Three of these hold up the steel bowl of a laboratory centrifuge and connect it electrically to the earthed floor. The floor's top and the bowl's underside are 143.8 mm apart, and both sheets have a 6.6 mm hole on the post's axis; the floor is 4 mm thick and the bowl 1.2 mm. Bowl and lid seal together press down with up to 190 N, shared by the three. The space under the bowl is dry, and the yearly need is 4,500.

The load is only about 65 N a post, so the ends decide the shape, not the strength. A plain 16 mm round bar gives each sheet a broad seat round its 6.6 mm hole and leaves 5 mm of metal round an M6 thread.

The bar is sawn to 143.8 mm and tapped at both ends, with no turning. Free-cutting 11SMnPb30 suits the two blind threads. Each is drilled 17 mm deep and tapped for 13 mm, so a 12 mm screw through either sheet clamps before it reaches the end of the thread.

Metal from end to end makes the post the bowl's earth path as well. Zinc plating keeps its end faces free of rust and conducting.

The part in build123d (millimetres):

```python
"""Bowl post."""

from build123d import *

FOOT_H = 18
PLATE = 4
FLOOR = FOOT_H + PLATE
BOWL_T = 1.2
BOWL_Z = 167
POST_D = 16
POST_H = BOWL_Z - BOWL_T - FLOOR
POST_DRILL, POST_TAP = 17, 13
UP = (Align.CENTER, Align.CENTER, Align.MIN)
CUT = Mode.SUBTRACT


def outline(corners, inset=0):
    """A polygon whose corners are (u, v) or (u, v, radius)."""
    with BuildSketch() as shape:
        Polygon(*[c[:2] for c in corners], align=None)
        for u, v, radius in (c for c in corners if len(c) == 3):
            fillet(shape.vertices().sort_by_distance((u, v, 0))[0], radius)
        if inset:
            offset(amount=-inset, kind=Kind.INTERSECTION)
    return shape.sketch


def revolved(corners):
    """The solid of a section (r, z) about z."""
    with BuildPart() as solid:
        with BuildSketch(Plane.XZ):
            add(outline(corners))
        revolve()
    return solid.part


def drilled(d, depth):
    """A blind hole up from z = 0, with the drill's point."""
    return revolved([(0, 0), (d / 2, 0), (d / 2, depth), (0, depth + 0.3 * d)])


with BuildPart() as post:
    Cylinder(POST_D / 2, POST_H, align=UP)
    with Locations(Pos(), Pos(0, 0, POST_H) * Rot(180, 0, 0)):
        add(drilled(5, POST_DRILL), mode=CUT)
        Cylinder(3, POST_TAP, align=UP, mode=CUT)

result = post.part
```
